Where the encoder cable leaves a motor's rear cover, coolant mist must stay out and the cable must not slip. A part is needed to fill the seat round the cable.

- Cable: round, 5.5 mm across, through the middle of the seat and square to its floor.
- Seat, measured from its floor: 9.6 x 8.6 mm at the floor, 9.8 x 11.7 mm at the mouth, 3.0 mm up. The two walls that are 8.6 mm apart at the floor lean out by 27°, the other two by 2°. Corner radius 1.5 mm.
- An opening of about 8.8 x 7 mm goes through the floor, for the cable's plug.
- A flat plate with a 7.6 mm hole is screwed down onto the mouth until it touches the cover.
- Protection: IP65, with oily mist.
- Quantity: 100,000 a year.

The plate has to supply the sealing force, so the bush must be taller than its seat. It follows the seat's leaning walls but is 3.4 mm high, and the plate squeezes the last 0.4 mm, or 12%. As it is driven down, the two 27° ends push the rubber inward onto the cable. One movement thus seals both the seat and the jacket.

The bore is 5 mm, half a millimetre under the cable, so it already grips before the plate goes on. NBR is soft enough for this and stands oil.

It is pressed in a simple mould parted at one end face, as the outer walls widen the same way and release by themselves. The base is 9.6 x 8.6 mm and the top about 9.8 x 12.1 mm.

The model, in CadQuery:

```python
"""Cable bush."""

import math
import cadquery as cq

DRAFT = 1
HOOD_SLOPE = 25
BUSH = (9.6, 8.6, 3.4)
BUSH_BORE = 5


def tan(angle):
    return math.tan(math.radians(angle))


def bush_wedge(height):
    """From the floor of its seat upward; the sloping ends close it on the cable."""
    sections = [
        cq.Sketch()
        .rect(BUSH[0] + 2 * z * tan(2 * DRAFT), BUSH[1] + 2 * z * tan(HOOD_SLOPE + 2 * DRAFT))
        .vertices()
        .fillet(1.5)
        .reset()
        .moved(cq.Location((0, 0, z)))
        for z in (0, height)
    ]
    return cq.Workplane("XY").placeSketch(*sections).loft()


bush = bush_wedge(BUSH[2]).faces(">Z").workplane(origin=(0, 0, 0)).hole(BUSH_BORE)

result = bush
```
